Inside a photo booth robot, a photo printer of up to 6 kg stands between two upright steel tubes whose inner faces are 220 mm apart. This part carries it, resting on two upright steel bars, 3 mm thick, that lie against those faces. Take the middle between the tubes, on their centre line, as datum, with y to the rear.

The printer is 204 mm wide and centred at y = 79. Its four 18 mm rubber feet stand 82 mm either side and 78 mm before and behind that centre. It slides in from the rear, is held by a 25 mm strap, and must not creep as the robot drives. A mini PC hangs underneath on a 75 mm square of M4 threads centred at y = 55. Leads rise past the front edge and need tying; a rubber trim, 200 mm long and reaching 8 mm in from the edge, keeps it from chafing them. The power station's earth lead ends here. The rear door's frame stands at y = 208. 200 a year.

Two steel bars already run along both sides, so a flat plate is enough. It is laser-cut from 2 mm S235, welded to the bars and powder coated with the frame. It is 220 mm wide, flush with the bars' outer faces, and runs from y = -40 to 191, short of the door frame.

The feet stand only 25 mm inside the bars. Half the load, 30 N, bends the plate with 750 N mm; over a 231 mm length of 2 mm sheet that is about 5 MPa.

Four 4.5 mm holes lie 14.5 mm beyond the feet's centres, fore and aft. Screw heads there stop the printer from creeping, and it can still be lifted over them. Two 4 × 28 mm slots beside the case pass the strap. Four more holes match the PC's square, and one at the front left takes the earth screw, on a spot left bare of powder.

Nine 6 × 3 mm slots, 18 mm apart along the front edge, take the cable ties.

The part in build123d (millimetres):

```python
"""Printer shelf."""

from build123d import *

SIDES = (-1, 1)


def corners(x, y, about=(0, 0)):
    return [(about[0] + a * x, about[1] + b * y) for a in SIDES for b in SIDES]


CLEAR = {3: 3.4, 4: 4.5, 5: 5.5, 6: 6.6, 8: 9}  # clearance holes
POST_X = 130
STRAP_T = 1.5
STRAP_SLOT = (4, 28)
TUBE = 40
WEB_T = 3
WEB_X = POST_X - TUBE / 2 - WEB_T
SHELF_T = 2
SHELF_Y = (-40, 191)
TIE_SLOT, TIE_PITCH, TIE_EDGE = (6, 3), 18, 14  # for the harness's ties, along the shelf's front edge
EARTH_AT = (-94, -25)
STOP_REACH = 14.5
PRINTER = (204, 197, 192)
PRINTER_Y = 79
PRINTER_FEET = (82, 78)
PRINTER_STRAP_Y = 138
PRINTER_STOPS = corners(PRINTER_FEET[0], PRINTER_FEET[1] + STOP_REACH, (0, PRINTER_Y))
PC_Y = 55
PC_BOLTS = corners(37.5, 37.5, (0, PC_Y))  # VESA 75, M4


def strap_slots(width, rows):
    return [(s * (width + STRAP_T) / 2, y) for y in rows for s in SIDES]


with BuildPart() as shelf:
    with BuildSketch():
        with Locations((0, sum(SHELF_Y) / 2)):
            RectangleRounded(2 * (WEB_X + WEB_T), SHELF_Y[1] - SHELF_Y[0], 4)
        with Locations(*strap_slots(PRINTER[0], [PRINTER_STRAP_Y])):
            Rectangle(*STRAP_SLOT, mode=Mode.SUBTRACT)
        with Locations((0, SHELF_Y[0] + TIE_EDGE)), GridLocations(TIE_PITCH, 0, 9, 1):
            SlotOverall(*TIE_SLOT, mode=Mode.SUBTRACT)
    extrude(amount=SHELF_T)
    with Locations(*PC_BOLTS, *PRINTER_STOPS, EARTH_AT):
        Hole(CLEAR[4] / 2)

result = shelf.part
```
